Front half of a toy robot's swinging arm; 200,000 a year. Datum: shoulder axis, along y; x outward, z up with the arm hanging; joint with the rear half y = 0, front is −y.

- It turns on a tube of 7.2 to 7.3 mm, between faces at y ±4.4.
- The body's shoulder is a ball of 10.6 mm radius about the datum, with a slot for the arm's root. The rest of the arm swings clear of it.
- A sliding plate, y −8.3 to −10.7, swings it 40 degrees outward by dropping 8 mm. The plate's slot is level, 4.8 mm high and chamfered behind; its middle line starts at z −1.1, near x −13.
- The rear half is screwed on at (21.5, −6.5), (20, −23.5), (24.3, −39.5): screws 2.3 x 6, heads seated at y 2.1.
- The hand enters at (24.7, −52.5) from below: neck 7.6 x 2 mm, then an eight-sided flange 9.8 x 1.4 mm. It can be set at eight angles. A lamp with a 5.8 mm flange stands on it; two 0.7 mm wires come from the shoulder.
- Load: 25 N at the fingertip, 75 mm away, with the plate held.

The arm is a hollow shell with 1.5 mm walls, moulded along y: the rear half in ABS, this one in PC with 20% glass.

The drive sets the pin's place. At 12.9 mm from the axis, 5 degrees below level, it falls 8 mm in 40 degrees. The pin is about 4.5 mm across and pointed, to find its slot. It stands on a 6.8 mm boss that reaches within 0.6 mm of the plate, which shortens its free length. The lug is cored out from behind, while boss and pin stay solid.

With the arm down, 25 N gives 1,875 / 12.9 = 145 N on the pin and 32 MPa at its root. Raised, the lever shrinks to 9.1 mm: 205 N and 46 MPa, above the 40 or so that ABS bears. PC with 20% glass bears about 90.

The lug is 6 mm thick, from the joint forward to y −6, and about 9 wide, and the force acts 6.8 mm in front of its middle. Raised, it lies at 45 degrees to the force, so 205 x 0.71 x 6.8 = 990 N mm both bends and twists it: 18 MPa with 13 MPa of shear, together some 29. Flush with the root, at 4.2 mm, it would take 64.

The root is weakest. Hollow, with 1.5 mm walls and cut away at one side for the wires, it would have a section modulus of about 10 mm³ and take some 100 MPa before any twist. So it is solid round the bore from the joint to its front face, but for a groove 1.3 mm deep for the wires. That gives about 27 mm³, with the force 7.6 mm in front of its middle: 205 x 0.71 x 7.6 = 1,110 N mm, or 41 MPa, with 26 MPa of shear about 61.

So the arm bears this load: 46 MPa in the pin, 29 in the lug and 61 in the root, against 90.

The mould is gated at the lug, inside the body. That packs the thick lug and root, and puts the weld line on the far side of the bore, away from the pin. The mould allows for about 0.3% of shrinkage, where ABS takes 0.5, so that the halves still meet. The screws' holes are 2 mm at the mouth, not the 1.9 that suits ABS, because PC cracks more easily. Glass wears what it rubs on, so bore and pin get silicone grease.

The shoulder's bore is 7.8 mm for free turning. Three bosses reach 0.8 mm past the joint to centre the rear half. A slot in the cuff traps the hand's flange by its flats. A raised cap, double lines and two sunk panels decorate the outside.

CAD program (build123d, mm):

```python
"""Right arm front."""

import math
from functools import cache
from build123d import *

FRONT, REAR = -1, 1  # the way along y in which a half shell bulges
WALL = 1.5
DRAFT, PIN_DRAFT = 0.7, 0.55  # degrees: on bosses and ribs; on core pins
PLAY = 0.2  # a side, between mouldings that move on each other
LINE_W, LINE_DEEP = 0.7, 0.35  # panel lines
PILOT_D, CLEAR_D, BOSS_D = 2, 2.5, 4.6  # the pilot suits PC with 20% glass
WELL_D, TUBE_D, WELL_FLOOR, SPIGOT = 4.8, 7.2, 1.3, 0.8
ARM_SWING, ARM_ROOT_R, ARM_ROOT_Y = 40, 7.3, 4.2
ARM_LUG_Y, WIRE_DEEP = 6, 1.3  # the pin's lug stands forward of the root; the wires lie in a groove in the root
ARM_NECK = [(1, -6, 1), (14, -11, 1), (17, -3, 1), (4.5, 3, 1)]
PAULDRON = [(5.8, -12.3, 2), (10, -16.5, 3), (29, -19.3, 2.5), (30, -8.5, 12), (21, 2.5, 12), (11, 5.2, 2), (11.2, -4.5, 12)]
PAULDRON_LINES = [[(14, 1), (16.3, -5.5), (15, -11)], [(15, -11), (10, -10.5)], [(16.5, 0.5), (18.3, -6), (17, -12.8)], [(17, -12.8), (10.5, -12.8)]]
PAULDRON_CAP, CAP_RISE = [(19.3, -0.8, 1.5), (24.8, -7, 12), (26.3, -14, 1.5), (34, -14, 0), (34, 6, 0), (19.3, 6, 0)], 0.5
UPPER_ARM = [(17, -39, 2), (29, -33, 2), (26, -11, 2), (10.3, -11, 2)]
FOREARM = [(17.8, -52.5, 1.5), (31.6, -52.5, 1.5), (34, -41, 25), (33.8, -25.3, 1.5), (13.5, -35, 2), (14.3, -44, 18)]
PAULDRON_Y, UPPER_ARM_Y, FOREARM_Y = 11, 8.2, 10
UPPER_ARM_PANEL = [(18.3, -30.5, 0.8), (24.5, -27, 0.8), (23.2, -19.5, 0.8), (15.8, -19.5, 0.8)]
FOREARM_PANEL = [(21.3, -48.3, 1), (28.6, -48.3, 1), (30.2, -33.5, 1), (18.8, -38.5, 1)]
ARM_SCREWS = [(21.5, -6.5), (20, -23.5), (24.3, -39.5)]
WRIST = (24.7, -52.5)
HAND_NECK_D, HAND_NECK_H, HAND_KEY, HAND_KEY_H = 7.6, 2, 9.8, 1.4
HUB_Y = 7.7
LAMP_FLANGE_D = 5.8
THROW = 4
ARM_PIN_DROP = 5  # degrees below the shoulder, with the arm down
ARM_PIN_R, ARM_PIN_ANGLE = 2 * THROW / (math.sin(math.radians(ARM_PIN_DROP + ARM_SWING)) - math.sin(math.radians(ARM_PIN_DROP))), 180 + ARM_PIN_DROP
SLIDER_Y = -8.3
LIMB_PIN_D, LIMB_PIN_Y, LIMB_BOSS_D, LIMB_LUG_W, LEAD_IN = 4.6, -11.6, 6.8, 10, 0.7


def oblong(x, z, w, h, r=0):
    return [(x - w / 2, z - h / 2, r), (x + w / 2, z - h / 2, r), (x + w / 2, z + h / 2, r), (x - w / 2, z + h / 2, r)]


def polar(r, degrees, about=(0, 0)):
    return about[0] + r * math.cos(math.radians(degrees)), about[1] + r * math.sin(math.radians(degrees))


def bends(outline, soften=0):
    """Each corner with the ways into it and out of it, and the length that its radius takes from each side; soften lengthens that toward the most."""
    for a, b, c in zip(outline[-1:] + outline[:-1], outline, outline[1:] + outline[:1]):
        into, out = Vector(b[:2]) - Vector(a[:2]), Vector(c[:2]) - Vector(b[:2])
        most = 0.49 * min(into.length, out.length)
        taken = min(b[2] * math.tan(math.radians(into.get_angle(out)) / 2), most)
        yield Vector(b[:2]), into.normalized(), out.normalized(), most - (most - taken) * math.exp(-soften)


def inset(outline, by):
    """The outline moved inward."""
    moved = []
    for (corner, u, v, _), (_, _, r) in zip(bends(outline), outline):
        p = corner + Vector(-u.Y - v.Y, u.X + v.X) * (by / (1 + u.dot(v)))
        moved.append((p.X, p.Y, r and max(r - by * math.copysign(1, u.cross(v).Z), 0.3)))
    return moved


def spot(p, level, along):
    return Vector(p.X, level, p.Y) if along == "y" else Vector(p.X, p.Y, level)


def rim_wire(outline, level, along):
    """The outline in lines and arcs."""
    corners, edges = list(bends(outline)), []
    for (c, u, v, t), (c2, _, _, t2) in zip(corners, corners[1:] + corners[:1]):
        if t:
            edges.append(Edge.make_tangent_arc(spot(c - u * t, level, along), spot(u, 0, along), spot(c + v * t, level, along)))
        edges.append(Edge.make_line(spot(c + v * t, level, along), spot(c2 - v * t2, level, along)))
    return Wire(edges)


def block(outline, start, end, draft=DRAFT, along="y"):
    """A prism that has the outline at start and narrows toward end by the draft (widens, if that is negative)."""
    far = inset(outline, abs(end - start) * math.tan(math.radians(draft)))
    if not draft:
        return Solid.extrude(Face(rim_wire(outline, start, along)), spot(Vector(), end - start, along))
    return Solid.make_loft([rim_wire(outline, start, along), rim_wire(far, end, along)], ruled=True)


def peg(at, d, start, end, draft=-DRAFT, along="y"):
    """A round pin, d across at start, that widens toward end."""
    base = Plane(spot(Vector(at), start, along), z_dir=spot(Vector(), end - start, along))
    r = d / 2 - abs(end - start) * math.tan(math.radians(draft))
    return Solid.make_cone(d / 2, r, abs(end - start), base) if draft else Solid.make_cylinder(d / 2, abs(end - start), base)


def cushion(rim, crown, high, side, by=0, full=1.0, knee=0.99, soft=0, base=0, along="y", steps=6):
    """A sculpted half body, lofted from its rim in the parting face to a flat crown, with draft all the way up.
    crown: an outline, or the share of the rim that it keeps. full: 0.7 is an ellipse, 2 nearly square. knee under 1 leaves a crease round the crown.
    soft: how fast the corners round off on the way up. by: so far under the skin; such a body starts a little behind the parting face."""
    def shrunk(outline):
        mid_x, mid_z = (sum(c[k] for c in rim) / len(rim) for k in (0, 1))
        return [(mid_x + (x - mid_x) * crown, mid_z + (z - mid_z) * crown, r * crown) for x, z, r in outline]

    low, drawn = inset(rim, by), isinstance(crown, list)
    top = inset(crown, by / 2) if drawn else shrunk(low)
    lean = 0.035 * high / min(math.dist(p[:2], q[:2]) for p, q in zip(rim, crown if drawn else shrunk(rim)))
    behind, wires = 0.6 * max(by, 0), []
    for t in (k / steps for k in range(steps + 1)):
        a, b, c = (1 - t) ** 2, 2 * full * t * (1 - t), t * t
        share, rise = (b * lean + c) / (a + b + c), (b * knee + c) / (a + b + c)
        poles = [[], []]
        for outline, points in zip((low, top), poles):
            for corner, u, v, taken in bends(outline, soft * share):
                points += [corner - u * taken, corner - u * 0.57 * taken, corner + v * 0.57 * taken, corner + v * taken]
        points = [spot(p + (q - p) * share, base + side * (rise * (high - by + behind) - behind), along) for p, q in zip(*poles)]
        wires.append(Wire([Edge.make_bspline(points, range(len(points) + 1), 3, periodic=True)]))
    return Solid.make_loft(wires)


def joined(*solids):
    return solids[0].fuse(*solids[1:])


def panel_lines(paths, floor, side):
    """What panel lines take from a skin. A path of two points is straight, one of three an arc."""
    with BuildPart() as lines:
        with BuildSketch(Plane.XZ.offset(side)):
            for path in paths:
                if len(path) == 3:
                    SlotArc(Edge.make_three_point_arc(*path), LINE_W)
                else:
                    SlotCenterPoint((Vector(path[0]) + Vector(path[1])) / 2, path[1], LINE_W)
        extrude(amount=-side * 45)
        add(floor, mode=Mode.SUBTRACT)
    return lines.part


def half_space(side, start=0):
    return block(oblong(0, 0, 600, 600), start, side * 100, 0)


@cache
def pauldron(side, by=0):
    return cushion(PAULDRON, 0.3, PAULDRON_Y, side, by, full=0.95, soft=2)


@cache
def arm_skin(side, by=0):
    behind, root = -0.6 * side * by, side * (ARM_ROOT_Y - by)
    return joined(pauldron(side, by), cushion(UPPER_ARM, 0.55, UPPER_ARM_Y, side, by, full=1.2), cushion(FOREARM, 0.55, FOREARM_Y, side, by, full=1.25),
                  block(inset(ARM_NECK, by), behind, root), peg((0, 0), 2 * (ARM_ROOT_R - by), behind, root, DRAFT))


def bosses(spots, meet):
    return [peg(at, BOSS_D, meet, -45) for at in spots]


def tubes(spots, meet):
    return [peg(at, TUBE_D, meet - SPIGOT, 45, -PIN_DRAFT) for at in spots]


def wells(spots, meet):
    return [peg(at, WELL_D, meet + WELL_FLOOR, 45, -PIN_DRAFT) for at in spots]


def tube_mouths(spots, meet):
    return [hole for at in spots for hole in (peg(at, BOSS_D + 0.2, meet, meet - 2, -8), peg(at, CLEAR_D, meet - 1, meet + 2, 0))]


def pilots(spots, meet, floor):
    way = math.copysign(1, floor - meet)
    return [hole for at in spots for hole in (peg(at, PILOT_D, meet - way, floor, PIN_DRAFT), peg(at, PILOT_D - 0.3, meet + 0.45 * way, meet - 0.1 * way, -40))]


PIVOT_D = TUBE_D + 2 * PLAY + 0.2
ARM_PIN = polar(ARM_PIN_R, ARM_PIN_ANGLE)
WIRE_GATE = polar(ARM_ROOT_R, 228)


def limb_pin(at, root_r, face):
    """The lug, boss and pointed pin by which the slider works a limb."""
    way, reach, r = math.degrees(math.atan2(at[1], at[0])), math.hypot(*at), LIMB_BOSS_D / 2 + 0.2
    root = math.sqrt(root_r ** 2 - (LIMB_LUG_W / 2) ** 2) - 0.3
    lug = block([(root, -LIMB_LUG_W / 2, 0), (reach + r, 0.5 - r, 2.6), (reach + r, r - 0.5, 2.6), (root, LIMB_LUG_W / 2, 0)], 0, -face).rotate(Axis.Y, -way)
    pin = [peg(at, LIMB_PIN_D - 0.08, LIMB_PIN_Y + LEAD_IN, 1 - face, -PIN_DRAFT), peg(at, LIMB_PIN_D - 0.08, LIMB_PIN_Y + LEAD_IN, LIMB_PIN_Y, 40)]
    boss = [peg(at, LIMB_BOSS_D, 1 - face, SLIDER_Y + 0.6, DRAFT)] if face < HUB_Y else []
    return [lug, *boss, *pin]


def pin_hollow(at):
    """Cores the lug out, and leaves boss and pin solid."""
    return peg(at, 2.6, SLIDER_Y + 2.4, 1, -DRAFT)


def arm_seats(side):
    """For the hand's neck, the lamp's flange and leads, and the wires' way in at the root."""
    x, z = WRIST
    with BuildPart() as seats:
        with Locations((x, 0, z - 1)):
            Cylinder(HAND_NECK_D / 2 + 0.05, 4, align=(Align.CENTER, Align.CENTER, Align.MIN))
            Cylinder(2.2, 9, align=(Align.CENTER, Align.CENTER, Align.MIN))
            Cylinder(LAMP_FLANGE_D / 2 + 0.1, HAND_NECK_H + HAND_KEY_H + 2.05, align=(Align.CENTER, Align.CENTER, Align.MIN))
    return [seats.part, peg(WIRE_GATE, 4, -side, side * WIRE_DEEP, 0)]


def make_arm_half(side):
    key_slot = block(oblong(WRIST[0], WRIST[1] + HAND_NECK_H + HAND_KEY_H / 2, HAND_KEY + 0.2, HAND_KEY_H + 0.2), -3 * side, 13 * side, PIN_DRAFT)
    cuff = block(oblong(WRIST[0], WRIST[1] + 1.8, 30, 7.6), -2 * side, 12 * side, -DRAFT) - key_slot
    # The front half carries the pin, so its root is solid round the bore, but for the wires' groove from their gate to the arm's neck
    root = [peg((0, 0), 2 * ARM_ROOT_R, 1, -ARM_ROOT_Y) - block(oblong(3, -7.5, 14, 10), 2, -WIRE_DEEP)] if side == FRONT else []
    with BuildPart() as arm:
        add(arm_skin(side))
        add(pauldron(side, -CAP_RISE) & block(PAULDRON_CAP, -side, side * (PAULDRON_Y + 1), 2))
        add(arm_skin(side, WALL).cut(cuff, *root, *(bosses if side == FRONT else tubes)(ARM_SCREWS, SPIGOT)), mode=Mode.SUBTRACT)
        if side == FRONT:
            add(panel_lines(PAULDRON_LINES, pauldron(side, LINE_DEEP), side) - half_space(REAR, -5.5), mode=Mode.SUBTRACT)
            add([block(panel, LINE_DEEP - high, -high - 0.5, -10) for panel, high in ((UPPER_ARM_PANEL, UPPER_ARM_Y), (FOREARM_PANEL, FOREARM_Y))], mode=Mode.SUBTRACT)
            add([b & half_space(REAR) for b in bosses(ARM_SCREWS, SPIGOT)] + limb_pin(ARM_PIN, ARM_ROOT_R, ARM_LUG_Y))
            add([*pilots(ARM_SCREWS, SPIGOT, WALL - UPPER_ARM_Y), pin_hollow(ARM_PIN)], mode=Mode.SUBTRACT)
        else:
            add(wells(ARM_SCREWS, SPIGOT), mode=Mode.SUBTRACT)
            add(tube_mouths(ARM_SCREWS, SPIGOT), mode=Mode.SUBTRACT)
        add([*arm_seats(side), peg((0, 0), PIVOT_D, -6, 6, 0)], mode=Mode.SUBTRACT)
    return arm.part


@cache
def make_right_arm_front():
    return make_arm_half(FRONT)


result = make_right_arm_front()
```
